Design the bladed wheel of the suction fan in a robot vacuum; a separate flat ring will close its blades from above. We want 800 Pa at 14,000 rpm from an 8 W motor, turning anticlockwise seen from above.

Heights are from the motor's mounting face. The shaft is 2 mm in diameter, 10.5 mm long, and knurled from 4.5 to 9.5 mm, where it measures 2.1 mm over the crests. The housing's floor is at 1.6 mm. On it stand two motor screws, 8.5 mm from the axis, with heads 5.6 mm wide that reach 4 mm. The housing wall comes within 28.9 mm of the axis at its closest.

The closing ring is ABS. Its underside lies at 9.8 mm, and a lip of 12 mm radius dips 1 mm below that. Fine dust gets past the filter. Yearly volume is 100,000.

Pressure comes from tip speed. A radius of 27 mm leaves 1.9 mm to the housing and gives 40 m/s, and half of ρu² is then about 940 Pa before losses. At that speed the hoop stress is only about ρu² = 1050 × 40² = 1.7 MPa, so moulded ABS will do, and it welds to the ring.

Seven blades, 1.4 mm thick at the foot, curve backward, which keeps the small motor from overloading when the flow is free. They begin just outside the ring's lip. A ridge on each blade, 0.7 mm wide, melts into the ring.

The 1.2 mm back plate runs 1 mm above the floor at its rim, and rises to 5 mm above the mounting face in the middle to clear the screw heads. The hub's bore is blind, so the shaft's end sets the height when the wheel is pressed on. Moulding through the hub helps it fill evenly, but the wheel still needs balancing.

The part in build123d (millimetres):

```python
"""Impeller. Heights are from the ground under the robot; the motor's mounting face lies at z = 47.8 (FAN_FLOOR)."""

import math
from build123d import *

DRAFT = 1
SHAFT_D = 2
SHAFT_L = 10.5
FAN_FLOOR = 47.8
IMPELLER_R, EYE_R, IMPELLER_Z, BLADES, BLADE_ANGLE, BLADE_T, DISC_T = 27, 12, (50.4, 57.6), 7, 21.5, 1.4, 1.2
WELD_RIDGE = (0.7, 0.35)  # the energy director on each blade


def polar(radius, angle, centre=(0, 0)):
    return (centre[0] + radius * math.cos(math.radians(angle)), centre[1] + radius * math.sin(math.radians(angle)))


def disc(d, *centres):
    with BuildSketch() as sketch:
        with Locations(*(centres or [(0, 0)])):
            Circle(d / 2)
    return sketch.sketch


def outline(*points):
    """A polygon; a third number rounds that corner."""
    with BuildSketch() as sketch:
        Polygon(*[p[:2] for p in points], align=None)
        for x, y, r in (p for p in points if len(p) > 2):
            fillet(sketch.vertices().sort_by_distance((x, y, 0))[0], r)
    return sketch.sketch


def merged(sketches):
    with BuildSketch() as sketch:
        add(list(sketches))
    return sketch.sketch


def copies(sketch, places):
    return merged(place * sketch for place in places)


def around(sketch, count, start=0, step=None):
    return copies(sketch, [Rot(Z=start + k * (step or 360 / count)) for k in range(count)])


def prism(sketch, z0, z1, taper=DRAFT):
    """The sketch extruded from height z0 to z1; it narrows by the taper as it goes."""
    neutral, solids = Plane((0, 0, z0), z_dir=(0, 0, z1 - z0)), []
    for face in sketch.faces():
        solid = Solid.extrude(Pos(Z=z0) * face, (0, 0, z1 - z0))
        walls = [f for f in solid.faces() if abs(f.normal_at().Z) < 0.5]
        solids.append(solid.draft(walls, neutral, taper) if taper else solid)
    return solids


def pad(sketch, z0, z1, taper=DRAFT):
    add(prism(sketch, z0, z1, taper))


def trim(sketch, z0, z1, taper=0):
    add(prism(sketch, z0, z1, taper), mode=Mode.INTERSECT)


def inside_corners(part, *heights):
    """The edges at which two faces meet in a sharp hollow; if heights are given, those that lie level at one of them."""
    sides = {}
    for face in part.faces():
        for edge in face.edges():
            if edge.length > 0.01 and (not heights or any(all(abs((edge @ u).Z - z) < 0.01 for u in (0, 0.4, 1)) for z in heights)):
                sides.setdefault(edge, []).append((face.normal_at(edge @ 0.5), edge % 0.5))
    return ShapeList(edge for edge, pair in sides.items() if len(pair) == 2 and pair[0][0].cross(pair[1][0]).dot(pair[0][1]) < -0.7)


def spin(profile, at=(0, 0), mode=Mode.ADD, arc=360, middle=0):
    """Revolves a closed profile of (radius, height) about the upright through at."""
    section = Pos(*at) * Rot(Z=middle - arc / 2) * Rot(X=90) * outline(*profile)
    revolve(section, Axis((*at, 0), (0, 0, 1)), arc, mode=mode)


def blades(width):
    start, end = EYE_R + BLADE_T / 2 + 0.1, IMPELLER_R - BLADE_T / 2 - 0.2
    spiral = [polar(r, -math.degrees(math.log(r / start) / math.tan(math.radians(BLADE_ANGLE)))) for r in (start, math.sqrt(start * end), end)]
    with BuildSketch() as blade:
        SlotArc(Edge.make_three_point_arc(*spiral), width)
    return around(blade.sketch, BLADES)


def weld_ridges():
    """The ridges on the blades, as they lie melted into the shroud."""
    return prism(blades(WELD_RIDGE[0]), IMPELLER_Z[1], IMPELLER_Z[1] + WELD_RIDGE[1], 30)


(low, high), r, tip = IMPELLER_Z, SHAFT_D / 2, FAN_FLOOR + SHAFT_L
plate = [(0, low + 2.4), (9.6, low + 2.4, 3), (16, low, 12), (IMPELLER_R + 2, low)]
with BuildPart() as impeller:
    pad(blades(BLADE_T), low + 0.6, high, 1.5)
    spin([*[(x, z + 0.6) for x, z, *_ in plate], (plate[-1][0], low - 1), (0, low - 1)], mode=Mode.SUBTRACT)
    spin([*plate, *[(x, z + DISC_T, *radius) for x, z, *radius in reversed(plate)]])
    # The hub is pressed on until the shaft meets the floor of its bore
    spin([(0, low), (2.9, low), (3, low + 3), (2.5, tip + 1.3, 1), (0, tip + 1.3)])
    fillet(inside_corners(impeller.part), DISC_T / 2)
    trim(disc(2 * IMPELLER_R), low, tip + 2)
    add(weld_ridges())
    spin([(0, low), (r + 0.4, low), (r, low + 0.7), (r, tip), (0, tip)], mode=Mode.SUBTRACT)

result = impeller.part
```
